Close the right side of a bench machine's base, and carry its feet. Datum: x inward from the outer side face, y back from the front, z up from the bench.
- A 2 mm deck-and-front sheet wraps over the part: underside z 118, inner front face y 2, inside corner radius 20. The base ends at y 565.
- Two bearers end at x 2.4, with M5 threads at z 108, y 44, 61 and 470.
- The floor's top is at z 12. Feet (y 70, 525) and floor (y 295) are held by M5 screws at x 20.
- M8 screws with 13 mm heads pass upward at x 16, y 457, 496 and 553.
- A hatch cover, 364 × 88, centred on y 262, z 66, has M4 screws 348 × 52 apart; hands must get in behind it.
- M4 earth stud at x 16, y 180.

A foot carries up to 250 N. 100 a year.

The part is a side skin, a foot rail and a service opening in one, so I bend it from a single 2 mm DC01 sheet, cut by laser. This steel welds cleanly to the deck sheet, and is powder coated afterwards, with the ledge masked round the earth stud so that its terminals lie on bare metal.

One bend gives a 30 mm ledge along the bottom. A foot pushes up to 250 N up, 19 mm from the wall's middle. If 70 mm of ledge takes it, the stress is 6 × 250 × 19/(70 × 2²) = 102 MPa, which the sheet bears.

Two millimetres is too thin to tap, so 6.4 mm holes in the ledge and 5.4 mm holes round the hatch take pressed-in M5 and M4 nuts. The hatch opening is 332 × 76, so the cover laps it by 16 mm at the ends and 6 mm above and below. Three 14 mm holes let the M8 screws through with their heads. The top front corner has a 20 mm radius to lie in the deck's bend.

CAD program (CadQuery, mm):

```python
"""Right wall. x runs outward from the machine's middle, so the brief's x is 270 less this one; y and z are the brief's."""

import cadquery as cq

BASE_W, BASE_D, BASE_Z, DECK = 540, 565, 12, 120
SHEET = 2
NOSE_R = 22
WALL_X = BASE_W / 2 - SHEET
HATCH_AT = (262, 66)
HATCH_CUT = (332, 76)
HATCH_HOLES = (174, 26)
UNDER = DECK - SHEET
REAR_Y = BASE_D - SHEET
LEDGE = 30  # the side walls' foot flange
FOOT_X, FOOT_YS, FLOOR_SCREW_Y = 250, (70, 525), 295
BEARER_T = 20
BEARER_MID = UNDER - BEARER_T / 2
FRONT_WALL_SCREW_YS, REAR_WALL_SCREW_Y = (44, 61), 470
SHELL_EARTH = (254, 180)
COLUMN_X = 244
COLUMN_T = 20
COLUMN_MID = COLUMN_X + COLUMN_T / 2
COLUMN_SCREW_YS = (457, 496, 553)
CLEAR = {3: 3.4, 4: 4.5, 5: 5.5, 6: 6.6, 8: 9}
CLINCH = {4: (5.4, 7.9), 5: (6.4, 8.7)}

WALL_SCREWS = [(y, BEARER_MID) for y in (*FRONT_WALL_SCREW_YS, REAR_WALL_SCREW_Y)]
FLOOR_SCREWS = [(FOOT_X, y) for y in (*FOOT_YS, FLOOR_SCREW_Y)]
COLUMN_SCREWS = [(COLUMN_MID, y) for y in COLUMN_SCREW_YS]

INNER_R = SHEET
OUTER_R = INNER_R + SHEET
FOOT_END = BASE_W / 2 - LEDGE
BEND_X = BASE_W / 2 - OUTER_R

floor = cq.Workplane("XY", origin=(0, 0, BASE_Z))
upright = cq.Workplane("YZ", origin=(WALL_X, 0, 0))

# Bent sheet
wall = (
    cq.Workplane("XZ", origin=(0, BASE_D, 0))
    .moveTo(FOOT_END, BASE_Z)
    .lineTo(BEND_X, BASE_Z)
    .tangentArcPoint((OUTER_R, OUTER_R))
    .lineTo(BASE_W / 2, UNDER)
    .lineTo(WALL_X, UNDER)
    .lineTo(WALL_X, BASE_Z + OUTER_R)
    .tangentArcPoint((-INNER_R, -INNER_R))
    .lineTo(FOOT_END, BASE_Z + SHEET)
    .close()
    .extrude(BASE_D - SHEET)
)
wall = wall.edges("|X").edges(">Z").edges("<Y").fillet(NOSE_R - SHEET)

# Notch at the rear of the foot flange
notch = cq.Workplane("XY", origin=(FOOT_END, REAR_Y, BASE_Z)).box(
    WALL_X - SHEET - 3 - FOOT_END, SHEET, SHEET, centered=False
)
wall = wall.cut(notch)

# Hatch opening and the holes in the upright
hatch = upright.center(*HATCH_AT).rect(*HATCH_CUT).extrude(SHEET).edges("|X").fillet(8)
wall = (
    wall.cut(upright.pushPoints(WALL_SCREWS).circle(CLEAR[5] / 2).extrude(SHEET))
    .cut(hatch)
    .cut(
        upright.center(*HATCH_AT)
        .rarray(2 * HATCH_HOLES[0], 2 * HATCH_HOLES[1], 2, 2)
        .circle(CLINCH[4][0] / 2)
        .extrude(SHEET)
    )
)

# Holes in the foot flange
wall = (
    wall.cut(floor.pushPoints(FLOOR_SCREWS).circle(CLINCH[5][0] / 2).extrude(SHEET))
    .cut(floor.pushPoints(COLUMN_SCREWS).circle(14 / 2).extrude(SHEET))  # for the M8 screws with their heads, and for their key
    .cut(floor.pushPoints([SHELL_EARTH]).circle(4 / 2).extrude(SHEET))
)

result = wall
```
